- Working face behind the glued corner of a cardboard tray, while a presser closes the joint.
- Mounted on a flat upright finger face, 27 mm wide. From the tray's corner and floor, M5 threads lie 13 mm in, at heights 14, 130 and 246 mm; they are 5 mm deep.
- Corner posts of the tray are up to 230 mm high.
- Machine posts nearby stand flush with the finger's face, and the tray wall should run about 3 mm clear of them.
- Presser force 50 N; board slides over the face up to 2,400 times an hour.
- Hot-melt glue squeezes out, and the face is wiped wet.
- It is wanted for left and right corners, 400 pieces yearly.

Glue and rubbing board call for a hard, replaceable face that glue doesn't stick to. Stainless 304 sheet with a 25 µm PTFE coat does that, and laser cutting needs no tooling for a flat outline.

The strip is 3 mm thick, which sets the gap between tray wall and posts. It is 260 mm high, so it backs a 230 mm corner post with 30 mm to spare. At 34 mm wide it reaches 7 mm beyond the finger and gives the joint a broader backing.

Three countersunk M5 screws hold it. The countersinks are 10.4 mm across, for low heads set 0.2 mm down, and use 2.45 mm of the sheet. A full-size countersunk head set as deep would need just over 3 mm.

The holes are symmetrical about mid-height, so turning the strip end for end suits the other hand. Corners are rounded by 1 mm.

The part in CadQuery (millimetres):

```python
"""Finger strip. Lies flat, working face up, with the edge at the tray's corner on x = 0 and mid-height, 130 mm above the tray's floor, on y = 0."""

import cadquery as cq

CLEAR = {4: 4.5, 5: 5.5, 6: 6.6, 8: 9}  # ISO 273, medium
SUNK_HEAD = {5: 10, 6: 13.44, 8: 17.92}  # the cone at the head's top: DIN 965 M5, whose low head suits 3 mm sheet, and ISO 10642
HEAD_SET = 0.2  # countersunk heads lie below the face, so that none scores the board
SINK = {d: head + 2 * HEAD_SET for d, head in SUNK_HEAD.items()}
STRIP_W, STRIP_H, STRIP_T, STRIP_R = 34, 260, 3, 1
STRIP_PITCH, STRIP_SCREW = 116, 13

strip = (
    cq.Workplane("XY", origin=(-STRIP_W, 0, 0))
    .box(STRIP_W, STRIP_H, STRIP_T, centered=(False, True, False))
    .edges("|Z")
    .fillet(STRIP_R)
    .faces(">Z")
    .workplane(origin=(0, 0, 0))
    .pushPoints([(-STRIP_SCREW, y) for y in (-STRIP_PITCH, 0, STRIP_PITCH)])
    .cskHole(CLEAR[5], SINK[5], 90)
)

result = strip
```
